Students will yank a robot's supply lead, and this piece must take that pull into the robot's cover before it reaches the connector. With z outward from the cover and the origin on the connector's axis, the cover has M2 threads at x ±12.5, y 1; the lead's socket, 12.8 mm wide and 5.4 mm high, ends at z 15 and must first be held 6.5 mm further out, then pushed home onto the robot's inlet, which is as wide and as high and stands out to z 7. Its three 2.3 mm cores leave side by side and are pressed down by a plate whose flat face lies at y 0.95, from z 22 to 30, with M2 screws at x ±6.8, z 26; allow 40 N along the lead or the robot's 11 N across its end, for five robots a year.

I make it a channel under the socket, open at the top so that the socket can be laid in and pushed home. A 31 mm wide, 2.4 mm thick flange takes the cover's screws. At the far end a jaw has a groove 7.4 mm wide, 1.9 mm deep under the plate. That squeezes the 2.3 mm cores by a sixth, and a 2 mm bell mouth keeps them from kinking at the exit.

The channel's sides slope down toward z 15, and the section there is the weakest, at about 10 mm³. The robot's weight across the end gives 11 N x 15 mm / 10 mm³, some 16 MPa; a 40 N pull gives slightly less. It is therefore solid ABS, printed on its underside so that it bends along the layers. Whether the cores slip at 40 N has to be tested.

The model, in CadQuery:

```python
"""Tether bracket. A channel along Z under the tether's socket, from a flange on the board cover to the clamp's lower jaw."""

import cadquery as cq

PLAY = 0.3  # on each side of the socket, and under it
LEAD_IN = 0.4
RIB_T = 1.6
M2_CLEAR = 2.4
M2_INSERT = 3
MR30_W = 12.8
MR30_T = 5.4
MR30_SOCKET_L, MR30_PLUG_L, MR30_NOSE_L = 8, 13, 6
TETHER_D = 2.3
BOARD_STANDOFF = 6
SOCKET_BACK = MR30_PLUG_L - BOARD_STANDOFF + MR30_SOCKET_L  # how far the tether's socket stands out
BRACKET_HOLES, FLANGE_W, FLANGE_T, FLANGE_TOP = ((-12.5, 1), (12.5, 1)), 31, 2.4, 6.5
JAW_AT, JAW_W, JAW_L, JAW_FLARE = SOCKET_BACK + MR30_NOSE_L + 1, 20, 8, 2  # the socket is laid in between inlet and jaw
JAW_GAP, GROOVE_ACROSS = 1.9, 3 * TETHER_D + 0.5  # the cores are squeezed by a sixth
CLAMP_SCREW_PITCH = 13.6

inside, floor, end = MR30_W / 2 + PLAY, -MR30_T / 2 - PLAY, JAW_AT + JAW_L
under, land = floor - RIB_T, JAW_GAP / 2

flange = cq.Workplane("XY", origin=(0, under, 0)).box(FLANGE_W, FLANGE_TOP - under, FLANGE_T, centered=(True, False, False))
channel = cq.Workplane("XY", origin=(0, floor, 0)).box(2 * inside, FLANGE_TOP - floor, JAW_AT, centered=(True, False, False))
jaw = cq.Workplane("XY", origin=(0, under, JAW_AT)).box(JAW_W, land - under, JAW_L, centered=(True, False, False))

# the groove for the three cores, with a bell mouth
groove = (
    cq.Workplane("YZ")
    .moveTo(-land - JAW_FLARE, end)
    .lineTo(land, end)
    .lineTo(land, JAW_AT)
    .lineTo(-land - LEAD_IN, JAW_AT)
    .lineTo(-land, JAW_AT + LEAD_IN)
    .lineTo(-land, end - JAW_FLARE)
    .tangentArcPoint((-land - JAW_FLARE, end), relative=False)
    .close()
    .extrude(GROOVE_ACROSS / 2, both=True)
)

bracket = (
    cq.Workplane("YZ")
    .polyline([(under, 0), (FLANGE_TOP, 0), (FLANGE_TOP, FLANGE_T), (-land, SOCKET_BACK), (-land, JAW_AT), (under, JAW_AT)])
    .close()
    .extrude(inside + RIB_T, both=True)
    .union(flange)
    .cut(channel)
    .union(jaw)
    .cut(groove)
)
bracket = bracket.edges("|Y").edges(">Z").fillet(JAW_FLARE / 2)
bracket = (
    bracket.copyWorkplane(cq.Workplane("XY", origin=(0, 0, FLANGE_T)))
    .pushPoints(BRACKET_HOLES)
    .hole(M2_CLEAR, FLANGE_T)
)
bracket = (
    bracket.copyWorkplane(cq.Workplane("XZ", origin=(0, under, JAW_AT + JAW_L / 2)))
    .rarray(CLAMP_SCREW_PITCH, 1, 2, 1)
    .hole(M2_INSERT)
)

result = bracket
```
